A magnet between the rails must open an HO coupler by pulling on this part, which is also the hinge of the coupler's hook. The coupler head is 3.3 mm high with its top 11.75 mm above the rail, and has 0.9 mm holes through both cheeks. Between them the hook's hub, 1.45 mm high with a 0.79 mm bore, must turn with the part, through 25°. Magnets stand up to 0.4 mm above the rail, and play in the coupler can lower the part's free end by 0.45 mm. It goes in from above, carries 1 N of train pull crossways, and should resemble a hanging air hose. Dry indoor use; 50,000 a year.

The magnet demands a ferrous metal, so this is cold-headed steel wire, blackened. At 0.8 mm it turns freely in the cheeks and is tight in the hook, helped by a rolled knurl. With 1 N midway between supports 3.3 mm apart, bending is 0.83 N·mm / 0.050 mm³ = 16 MPa, which is little for steel.

A 1.3 mm head, 0.4 mm high, rests on the upper cheek and sets the height. A bent wire could not pass the holes, so the pin goes in straight, with a chamfered tip, and its tail is bent afterwards in a jig. The first 5 mm stays straight: 3.3 mm for the coupler and 1.75 mm for the jig to clamp.

Below that, a 5 mm radius turns the tail level, 6 mm out from the hinge, which gives the magnet a lever. It hangs 1.3 mm above the rail, or 0.85 mm with all play taken up, so it still clears a magnet by 0.45 mm.

The part in OpenSCAD (millimetres):

```openscad
// Trip pin. Its origin lies under its head. It is pressed in straight, down to the head, and its tail is then bent in a jig that sets
// height and heading. The knurl that grips the knuckle is drawn plain

$fn = 96;

TREAD_D = 9.6;
FLANGE_D = 11;
RAIL_Z = (FLANGE_D - TREAD_D) / 2;
LEAD_IN = 0.3;
COUPLER_Z = RAIL_Z + 10.1;
HEAD_H = 3.3;
TRIP_D = 0.8;
TRIP_R = 5;
TRIP_REACH = 6;
TRIP_CLEAR = 1.3;
TRIP_HEAD_D = 1.3;
TRIP_HEAD_H = 0.4;
TRIP_H = COUPLER_Z + HEAD_H / 2 - RAIL_Z - TRIP_CLEAR - TRIP_D / 2;
TRIP_L = TRIP_H + TRIP_REACH - (2 - PI / 2) * TRIP_R;
bent = true;
eps = 0.01;

// Straight wire along +z with a chamfered tip
module tail(length) {
    r = TRIP_D / 2;
    c = LEAD_IN / 2;
    rotate_extrude()
        polygon([[0, -eps], [r, -eps], [r, length - c], [r - c, length], [0, length]]);
}

module wire() {
    if (bent) {
        translate([0, 0, TRIP_R - TRIP_H - eps])
            cylinder(d = TRIP_D, h = TRIP_H - TRIP_R + 2 * eps);
        translate([TRIP_R, 0, TRIP_R - TRIP_H])
            rotate([90, 0, 0])
                rotate(180)
                    rotate_extrude(angle = 90)
                        translate([TRIP_R, 0])
                            circle(d = TRIP_D);
        translate([TRIP_R, 0, -TRIP_H])
            rotate([0, 90, 0])
                tail(TRIP_REACH - TRIP_R);
    } else {
        rotate([180, 0, 0])
            tail(TRIP_L);
    }
}

module head() {
    r = TRIP_HEAD_D / 2;
    f = TRIP_HEAD_H / 2;
    rotate_extrude()
        polygon([
            [0, 0],
            [r, 0],
            for (i = [0 : 24])
                let (a = i * 90 / 24)
                [r - f + f * cos(a), TRIP_HEAD_H - f + f * sin(a)],
            [0, TRIP_HEAD_H]
        ]);
}

module pin() {
    union() {
        wire();
        head();
    }
}

pin();
```
